Two power devices stand upright on the speed controller of a small pump. Each needs a part that cools it and props it up while the machine is carried about. With two per controller, that makes twenty a year.

Datum: centre of the part's footprint on the board; x across, y along, z up.
- The device's flat back lies at x = -1.5 mm. Its tab is 10 mm wide, 2.7 mm thick and electrically insulated, with a 3.2 mm hole at z = 18 mm.
- The board is 1.6 mm thick, with 2.2 mm holes at y = ±10 mm.
- Room on the board: 13 mm across and 35 mm along.
- Heat: at most 0.5 W, in still indoor air.

Half a watt is little. Counting only a 34 x 25 mm outline on both sides, 1,700 mm² at 10 W/m²K sheds it with a rise of 29 K. A stock star-shaped extrusion in 6063 does better than that, and twenty a year need only sawing, drilling and tapping.

The length is 25 mm, so the metal reaches past the device's screw at 18 mm. In the middle the section is a plain 3 mm web, flat over 15 mm, which gives the 10 mm tab full contact. An M3 thread goes straight through it. The ribs stand outside that flat and keep the section to 11.6 x 34.4 mm, inside the room given.

Near y = ±10 mm the section is at least 5.2 mm thick. That leaves 1.6 mm beside each M2 thread, and two screws from below hold the part upright, so the device's legs carry no load.

The part in build123d (millimetres):

```python
"""Heat sink."""

from build123d import *

SINK_H, SINK_WEB, SINK_FLAT, SINK_HOLE_Z, SINK_SCREW = 25, 3, 15, 18, 3  # the sinks' screws are set with thread lock
SINK_FEET, FOOT_SCREW, FOOT_THREAD_L, FOOT_CORE, FOOT_CORE_L = (-10, 10), 2, 5.5, 1.6, 6.5  # two M2 screws hold each sink on the board
SINK_STAR = [(5.7, 7.7), (5.7, 8.7), (2.6, 9.6), (5.8, 11.6), (5.3, 12.5), (2.6, 11.6), (5.6, 16), (4.8, 16.6), (2.2, 13.6), (2.6, 17.1), (1.6, 17.2), (0.5, 13)]
LOW = (Align.CENTER, Align.CENTER, Align.MIN)


def sink_section():
    quarter = [(SINK_WEB / 2, SINK_FLAT / 2), *SINK_STAR]
    half = quarter + [(-x, y) for x, y in reversed(quarter)]
    return half + [(-x, -y) for x, y in half]


with BuildPart() as sink:
    with BuildSketch():
        Polygon(*sink_section(), align=None)
    extrude(amount=SINK_H)
    with Locations(Pos(0, 0, SINK_HOLE_Z) * Rot(0, 90, 0)):
        Hole(SINK_SCREW / 2)
    with Locations(*[(0, y) for y in SINK_FEET]):
        Cylinder(FOOT_SCREW / 2, FOOT_THREAD_L, align=LOW, mode=Mode.SUBTRACT)
        Cylinder(FOOT_CORE / 2, FOOT_CORE_L, align=LOW, mode=Mode.SUBTRACT)

result = sink.part
```
